Please design the front rail of a pole-top switch frame. It joins three cross members and bolts the frame to the pole's bracket.

Datum: middle of the rail, on the vertical plane where the cross members end, at bracket level.

- Cross members: 70 wide, 35 deep, centred at x = -400, 0 and 400, tops 45 above the bracket. They end against the rail's rear face.
- Bracket fixings, 30 in front of that plane: 11 mm holes at x = -427.5, 47.5 and 432.5; 14 x 30 slots, long way along x, at -115, -55, 195 and 255.
- Two plates 35 wide also end on the rear face at x = 122, undersides 10.5 and 31 up. They bring in 75 N m from a hand drive.

Load on the rail: 680 N down or 290 N up. Outdoors for 25 years, with ice. 1,500 a year.

The rail needs an upright face for the cross members and a flat foot for the bolts, so it is an angle: 45 x 45 mm, 4 mm thick, with the foot turned outward where a spanner can reach. The upright leg ends level with the cross members' tops.

It is S235 sheet, laser cut with all its holes and slots, then bent once. The inside radius is 4 mm. The slots' edges stay 15 mm clear of the bend, so they keep their shape.

With 290 N of uplift on three bolts, each pulls 97 N at 22 mm from the bend. On a strip about 44 mm wide that is 97 x 22 / 117 = 18 MPa.

A length of 900 mm covers the outer cross members, which reach 435 mm from the middle, and leaves 17.5 mm beyond the last hole's centre. The steel is zinc plated and painted with the welded frame.

The part in CadQuery (millimetres):

```python
"""Front rail."""

import cadquery as cq

FRAME_T, FRAME_BEND = 4, 4
RAIL_L, RAIL_W, RAIL_H = 900, 45, 45
MOUNT_ROWS = 400
MOUNT_HOLE, MOUNT_HOLE_X = 11, (-427.5, 47.5, 432.5)
MOUNT_SLOT, MOUNT_SLOT_X = (30, 14), (-115, -55, 195, 255)
CROSS_L = 340

row = (CROSS_L - MOUNT_ROWS) / 2

# Bent angle, with its outer corner along the X axis
rail = (
    cq.Workplane("YZ")
    .polyline([
        (-RAIL_W, 0),
        (0, 0),
        (0, RAIL_H),
        (-FRAME_T, RAIL_H),
        (-FRAME_T, FRAME_T),
        (-RAIL_W, FRAME_T),
    ])
    .close()
    .extrude(RAIL_L / 2, both=True)
    .edges("|X")
    .edges(cq.selectors.NearestToPointSelector((0, 0, 0)))
    .fillet(FRAME_BEND + FRAME_T)
    .edges("|X")
    .edges(cq.selectors.NearestToPointSelector((0, -FRAME_T, FRAME_T)))
    .fillet(FRAME_BEND)
)

# Mounting holes and slots in the flat leg
holes = (
    cq.Workplane("XY")
    .pushPoints([(x, row) for x in MOUNT_HOLE_X])
    .circle(MOUNT_HOLE / 2)
    .extrude(FRAME_T)
)
slots = (
    cq.Workplane("XY")
    .pushPoints([(x, row) for x in MOUNT_SLOT_X])
    .slot2D(*MOUNT_SLOT)
    .extrude(FRAME_T)
)

result = rail.cut(holes).cut(slots)
```
